- Key for a five-pin lock; three per lock, 60,000 a year.
- Datum: plug's front face (depth) and the key's back (height).
- Plug: 12.93 mm diameter; the back lies flush with it and runs in the body's bore.
- Keyway: 2.48 mm wide, 8.6 high. Round-nosed wards, by height, seen from the front with the key's back up: right side 4.2 (1.4 wide, reaching the middle) and 8.2 (3 wide, ending 0.64 short of it); left side 6.6 (1.4, middle) and 1.8 (1.4, 0.64 short). Play 0.1 mm a side.
- Pins at depths 7.26, 11.26, 15.26, 19.26 and 23.26; 90° noses, radius 0.8, hanging at height 3.6. This code's cuts: 6.0, 6.6, 6.0, 4.8, 7.2. Codes step by 0.6; neighbours may differ by four steps.
- A cross pin blocks the keyway at depth 33.66.
- 1.5 N·m by hand; damp.
- Three keys share a ring of 0.8 mm wire, two turns.

Play off the keyway gives a blade 2.28 mm thick and 8.4 mm high. The wards need two grooves 1.24 mm deep, more than half the thickness. I estimate 340 MPa in the neck at 1.5 N·m, so the strip is brass rolled extra hard, with a yield of 500 MPa.

The key is blanked and coined, then milled and nickel plated, and cut to code last. Each groove is one pass of a ball mill and runs out in an arc. The back is milled to the plug's radius, as it runs on the bore and locates the cuts.

Cuts have 1.2 mm flats and 45° flanks, so four steps (2.4 mm) fit in the 2.8 mm between flats.

The rounded tip is about 2.7 mm high, 0.9 mm under the hanging noses, and a 50° ramp lifts them. At about 27.7 mm long, the blade keeps that ramp clear of the last flat.

A shoulder 10.2 mm high stops on the plug. The 23 mm bow has a 7 mm eye for the ring.

CAD program (CadQuery, mm):

```python
"""Key."""

from math import radians, tan
import cadquery as cq

LENGTH = 40.5
BORE_D = 13
CHAMBER_FIRST = 6.2
CHAMBER_PITCH = 4
KEY_T = 2.28  # stock strip
KEY_PLAY = 0.1  # a side in the keyway
BLADE_L, BLADE_H = 28.2, 8.4
TIP_H, TIP_RAMP, TIP_BACK, TIP_R = 2.6, 50, 42, 1.2
TIP_BEVEL, TIP_BEVEL_L = 0.4, 1.5  # on both faces
BACK_STOCK, BACK_END = 0.15, 3  # the back is milled to the plug's radius: it runs on the bore and is the datum of the cuts
SHOULDER_L, SHOULDER_H, SHOULDER_R = 5.8, 10.2, 0.6
NECK_SLOPE, NECK_R = 32, 2
BOW_D, BOW_X, BOW_Y = 23, 22.1, 4.9
EYE_D, EYE_X = 7, 27.2
RIM_W, EYE_RIM_W, FIELD_X, FIELD_DEPTH, FIELD_R = 0.7, 0.5, 13.6, 0.2, 1
HATCH_PITCH, HATCH_DEPTH = 1.1, 0.2
CUT_STEP = 0.6  # six depths, of which this cylinder's code uses four; each cylinder gets a code of its own
CUT_H = {size: BLADE_H - depth * CUT_STEP for size, depth in {"A": 2, "B": 3, "C": 4, "D": 6}.items()}
CODE = "CBCDA"  # sizes of the key pins, from the shoulder on
CUTS = [CUT_H[size] for size in CODE]
CUT_FLAT, CUT_SLOPE = 1.2, 45  # root and flanks of stock cutters
WARD = KEY_T / 2 + KEY_PLAY  # paracentric: under the pins a ward reaches the middle plane from each side
GROOVES = [(1, 4.2, 1.6, WARD, 3), (1, 8.2, 3.2, 0.6, 4), (-1, 1.8, 1.6, 0.6, 5), (-1, 6.6, 1.6, WARD, 3)]
RUNOUT_R, RUNOUT_ANGLE = 25, 20
PLUG_D = BORE_D - 0.07  # 0.05 of play is left when both are plated
END_PLAY = 0.12  # half each way from where the pin bores line up, so that collar and clip bear before the pins do
COLLAR_L = 1
COLLAR_X = LENGTH + END_PLAY / 2
FACE_X = COLLAR_X + COLLAR_L
KEY_BACK = PLUG_D / 2  # flush with the plug
PIN_X = [LENGTH - CHAMBER_FIRST - i * CHAMBER_PITCH for i in range(len(CUTS))]


def groove(face, height, cutter, depth, runout):
    """One groove of the blade, with its runout towards the bow."""
    axis_z = face * (RUNOUT_R - KEY_T)
    return (
        cq.Workplane("YZ", origin=(runout, height, face * (KEY_T / 2 - depth + KEY_T)))
        .slot2D(2 * KEY_T, cutter, 90)
        .extrude(-BLADE_L - runout)
        .faces(">X").wires().toPending()
        .revolve(RUNOUT_ANGLE, (0, axis_z), (-face, axis_z))
    )


def key_blank():
    """The key as it is stamped, without cuts."""
    back = (TIP_H + BACK_STOCK) / tan(radians(TIP_BACK))
    neck = (SHOULDER_H + BACK_STOCK) / tan(radians(NECK_SLOPE))
    ramp = (BLADE_H - TIP_H) / tan(radians(TIP_RAMP))
    bottom = (0, 0, -KEY_T / 2)
    bow = cq.Workplane("XY", origin=bottom).center(BOW_X, BOW_Y).circle(BOW_D / 2).extrude(KEY_T)
    eye = cq.Workplane("XY", origin=bottom).center(EYE_X, BOW_Y).circle(EYE_D / 2).extrude(KEY_T)
    return (
        cq.Workplane("XY", origin=bottom)
        .polyline([(SHOULDER_L + neck, -BACK_STOCK), (SHOULDER_L, SHOULDER_H), (0, SHOULDER_H), (0, BLADE_H),
                   (ramp - BLADE_L, BLADE_H), (-BLADE_L, TIP_H), (back - BLADE_L, -BACK_STOCK)])
        .close()
        .extrude(KEY_T)
        .union(bow)
        .edges("|Z").filter(lambda e: SHOULDER_L - 0.1 < e.Center().x < BOW_X).fillet(NECK_R)
        .edges(cq.selectors.NearestToPointSelector((0, SHOULDER_H, 0))).fillet(SHOULDER_R)
        .edges("|Z").filter(lambda e: e.Center().x < back - BLADE_L + 0.1).fillet(TIP_R)
        .cut(eye)
    )


def bow_field(inset=0):
    """The field inside the bow's rims: sunk on the plain face, crosshatched on the other."""
    return (
        cq.Sketch()
        .push([(BOW_X, BOW_Y)]).circle(BOW_D / 2 - RIM_W - inset)
        .reset()
        .push([(FIELD_X + inset + BOW_D / 2, BOW_Y)]).rect(BOW_D, BOW_D, mode="i")
        .reset()
        .vertices("<X").fillet(FIELD_R)
        .reset()
        .push([(EYE_X, BOW_Y)]).circle(EYE_D / 2 + EYE_RIM_W + inset, mode="s")
        .reset()
    )


def hatch_lines():
    field, count = bow_field(HATCH_DEPTH).faces().val(), int(BOW_D / 2 / HATCH_PITCH)
    lines = [cq.Edge.makeLine(cq.Vector(-BOW_D, k * HATCH_PITCH, 0), cq.Vector(BOW_D, k * HATCH_PITCH, 0))
             .moved(cq.Location((BOW_X, BOW_Y, 0), (0, 0, 1), angle))
             for angle in (45, -45) for k in range(-count, count + 1)]
    return [edge for line in lines for edge in line.intersect(field).Edges() if edge.Length() > HATCH_PITCH]


def hatch_groove(line):
    """A 90 degree vee with sloping ends, along a line on the hatched face."""
    d, length = 2 * HATCH_DEPTH, line.Length()
    start = line.startPoint()
    along = (line.endPoint() - start).normalized()
    place = cq.Location(cq.Plane(start + cq.Vector(0, 0, KEY_T / 2), along, along.cross(cq.Vector(0, 0, -1))))
    wedge = cq.Solid.makeWedge(length + 2 * d, d, 2 * d, d, d, length + d, d)
    return wedge.moved(place * cq.Location((-d, -HATCH_DEPTH, -d)))


def coined_blank():
    """The blank with its crosshatch, sunk field and bevelled tip."""
    bevel = (
        cq.Workplane("XZ")
        .polyline([(-BLADE_L, KEY_T / 2 - TIP_BEVEL), (TIP_BEVEL_L - BLADE_L, KEY_T / 2), (-BLADE_L, KEY_T / 2)])
        .close()
        .extrude(BLADE_H, both=True)
        .mirror("XY", union=True)
    )
    field = cq.Workplane("XY", origin=(0, 0, -KEY_T / 2)).placeSketch(bow_field()).extrude(FIELD_DEPTH)
    hatch = cq.Workplane("XY").newObject([hatch_groove(line) for line in hatch_lines()])
    return key_blank().cut(bevel).cut(field).cut(hatch)


back_mill = (
    cq.Workplane("YZ", origin=(BACK_END, 0, 0))
    .rect(KEY_T, 2 * KEY_T)
    .extrude(-BACK_END - BLADE_L)
    .cut(cq.Workplane("YZ", origin=(BACK_END, KEY_BACK, 0)).circle(KEY_BACK).extrude(-BACK_END - BLADE_L))
)
key = coined_blank().cut(back_mill)

for face, height, cutter, depth, runout in GROOVES:
    key = key.cut(groove(face, height, cutter, depth, runout))

for x, h in zip(PIN_X, CUTS):
    rise = BLADE_H - h + 0.1
    root = CUT_FLAT / 2
    top = root + rise / tan(radians(CUT_SLOPE))
    key = key.cut(
        cq.Workplane("XY", origin=(x - FACE_X, h, -KEY_T))
        .polyline([(-root, 0), (root, 0), (top, rise), (-top, rise)])
        .close()
        .extrude(2 * KEY_T)
    )

result = key
```
